The hand wheel of a door operator idles on a shaft until it is pushed 8.9 mm outward; then it must drive the shaft. This is the wheel's centre. Lengths count outward from the wheel's outer side.

- Shaft: 19.0 mm. It turns inside the idle wheel at 255 rpm, with no one to oil it.
- Wheel: two aluminium halves, together 14 mm thick, with 24.5 mm seats.
- A return spring, 23.5 mm outside, pushes the hub back. Its inner end sits at 4 mm, and its outer end bears on a washer that starts at 25.5 mm.
- The shaft has a 6 mm cross pin, 40 mm long, with its centre at 30.5 mm. The hub drives it through two spring pins, 4.76 × 38.1 mm, which also pass through the wheel.
- Torque: 250 N at 66.3 mm radius.
- 3,000 a year.

A hub that idles without service wants an oil-filled bearing, so the whole piece is pressed from sintered steel and soaked in oil. All its steps lie along the pressing direction, and 3,000 pieces a year share the die.

A spigot 14 mm long takes both wheel halves with 0.06 mm of interference. Its wall is 2.7 mm. Pressing the halves on closes the bore a little, so the bore starts at 19.1 mm.

The flange is 43 mm across and 14 mm thick, with a pocket 10 mm deep for the spring. Slid fully out, it stays 2.6 mm short of the washer.

The two pin holes go right through at 16.9 mm radius, midway between pocket and rim, which leaves 2.2 mm of metal on each side. That is thin, but a larger flange would cost more powder and press force. Each pin carries 250 × 66.3 / 33.75 = 490 N.

CAD program (OpenSCAD, mm):

```openscad
// Wheel hub.

$fn = 96;

INCH = 25.4;
DOG_PIN = [3 / 16 * INCH, 1.5 * INCH];
DISH_Z = 7;
WHEEL_HUB = [43, 14];
WHEEL_SEAT = [24.5, 2 * DISH_Z];
WHEEL_PRESS = 0.06;
SPRING_POCKET = 10;
DOG_R = (WHEEL_HUB[0] + WHEEL_SEAT[0]) / 4;  // midway between the spring's pocket and the hub's rim
WHEEL_BORE = 19.1;

eps = 0.01;

module hub() {
    difference() {
        union() {
            cylinder(d = WHEEL_HUB[0], h = WHEEL_HUB[1]);
            translate([0, 0, -WHEEL_SEAT[1]])
                cylinder(d = WHEEL_SEAT[0] + WHEEL_PRESS, h = WHEEL_SEAT[1] + eps);
        }

        translate([0, 0, -WHEEL_SEAT[1] - eps])
            cylinder(d = WHEEL_BORE, h = WHEEL_SEAT[1] + WHEEL_HUB[1] + 2 * eps);
        translate([0, 0, WHEEL_HUB[1] - SPRING_POCKET])
            cylinder(d = WHEEL_SEAT[0] + WHEEL_PRESS, h = SPRING_POCKET + eps);

        for (x = [DOG_R, -DOG_R])
            translate([x, 0, -eps])
                cylinder(d = DOG_PIN[0], h = WHEEL_HUB[1] + 2 * eps);
    }
}

hub();
```
